Behind the rear roller of a scrubbing robot, wet grit is thrown rearward over the roller's top and has to be caught. The cleaner draws the catcher out to the right and empties it.

Datum: x to the robot's left, y to the rear, z from the floor, in mm.
- Roller: 68 diameter at y -40, z 34.
- Behind, a steel strip 1.5 thick stands at y 30.5 to 32, its upper edge at z 58, along x -129 to 215. Screw heads at z 36 stand 2.2 out of its front. Right behind it a squeegee reaches up to z 42.
- Left wall at x 216 to 219, with a slot at y -0.5 to 12.5, z 57 to 61.
- Right wall: outer face x -133, an M4 thread at (y 12, z 69), and an opening below z 61, whose rear edge lies at y 28 up to z 40 and at y 35.5 above z 44.
- At least 0.4 L, and 5 mm clear of the floor.
- Carries 0.5 kg of wet dirt over bumps; water should drain off.
- No tools; the hand screw stays captive.
- 1,500 a year.

A trough 349 mm long fills the gap between roller and strip. Inside it is about 344 x 27 x 51 mm, some 0.47 L, open at the top where the dirt arrives.

It is held at three places. A hook along its back rides on the strip's upper edge and carries the weight; a tapered tongue finds the slot at the left; an ear at the right takes one hand screw. The ear is tapped M4, so a screw with a thin neck stays in it.

Below z 42 the back stands at y 26.7 or less, which clears the screw heads by 1.7 mm. Above them it steps out to y 30.3 and wins some volume.

PP suits wet grit and detergent. It is injection moulded with 2 mm walls and 1.1° of draft, so trough, hook and tongue come from one tool. Seven 3 mm holes in the floor let water out.

The model, in CadQuery:

```python
"""Debris tray. The rollers lift the dirt between them and throw it over the rear one into this tray of 0.47 L"""

import math
import cadquery as cq

DECK_RIGHT = -130
DECK_LEFT = 216
DECK_T = 3
IDLER_X = DECK_RIGHT - DECK_T  # outer face of the right wall
DECK_MID = (DECK_LEFT + DECK_RIGHT) / 2
BIN_YS, BIN_ZS, BIN_SCREW, BIN_WALL = (-4, 27), (7, 60), (12, 69), 2
BIN_STEP, BIN_HOOK = (42, 46, 30.3), (32.2, 45)  # its back steps out between two heights to this y; y and lower edge of the hook that rides on the strip


def tan(degrees):
    return math.tan(math.radians(degrees))


def oblong(us, vs, at, r=0):
    """A rectangle, rounded by r, at a height over the workplane."""
    sketch = cq.Sketch().rect(us[1] - us[0], vs[1] - vs[0])
    if r:
        sketch = sketch.vertices().fillet(r)
    return sketch.moved(cq.Location(cq.Vector((us[0] + us[1]) / 2, (vs[0] + vs[1]) / 2, at)))


def lofted(plane, sections):
    """A drafted solid through sections."""
    return cq.Workplane(plane).placeSketch(*sections).loft(ruled=True)


def bin_tongue(play=0):
    return (BIN_YS[0] + 4 - play, BIN_YS[0] + 16 + play), (BIN_ZS[1] - 2.5 - play, BIN_ZS[1] + 2 * play)


def bin_solid(inset):
    (a, b), (low, top), (knee, shoulder, back), i = BIN_YS, BIN_ZS, BIN_STEP, inset
    levels = [(z, y, (top - z) * tan(1.1)) for z, y in ((low + i, b), (knee + i / 3, b), (shoulder + i / 3, back), (top + i, back))]
    return lofted("XY", [oblong((IDLER_X - BIN_WALL + i + e, DECK_LEFT - 2 - i - e), (a + i + e, y - i - e), z, 3.5 - i) for z, y, e in levels])


drilled = True

(a, b), (low, top), w, (hook, lip), ((u, v), (under, _)), (y, z) = BIN_YS, BIN_ZS, BIN_WALL, BIN_HOOK, bin_tongue(), BIN_SCREW

# its tongue, and the taper that finds the left wall's slot
tongue = cq.Workplane("XY", origin=(DECK_LEFT - 3, u, under)).box(4, v - u, top - under, centered=False)
taper = lofted("YZ", [oblong((u, v), (under, top), DECK_LEFT + 1), oblong((u + 3, v - 3), (top - 1, top), DECK_LEFT + 5)])

hook_strip = (
    cq.Workplane("YZ", origin=(DECK_RIGHT + 4, 0, 0))
    .polyline([(b + 2, top), (b + 2, top - w), (hook, top - w), (hook + 0.2, lip), (hook + w - 0.2, lip), (hook + w, top)])
    .close()
    .extrude(DECK_LEFT - 8 - (DECK_RIGHT + 4))
)

# its ear
ear = lofted("XY", [oblong((IDLER_X - w + e, IDLER_X - e), (y - 11 + e, y + 11 - e), h) for h, e in ((top, 0), (z + 8, 0.16))])

drains = (
    cq.Workplane("XY", origin=(DECK_MID, (a + b) / 2, low - 1))
    .pushPoints([(40 * k, 0) for k in range(-3, 4)])
    .circle(3 / 2)
    .extrude(4)
)

result = (
    bin_solid(0)
    .union(tongue)
    .union(taper)
    .union(hook_strip)
    .cut(bin_solid(w))
    .union(ear)
    .cut(drains)
)
if drilled:
    result = result.cut(cq.Workplane("YZ", origin=(IDLER_X, y, z)).circle(4 / 2).extrude(-3))
```
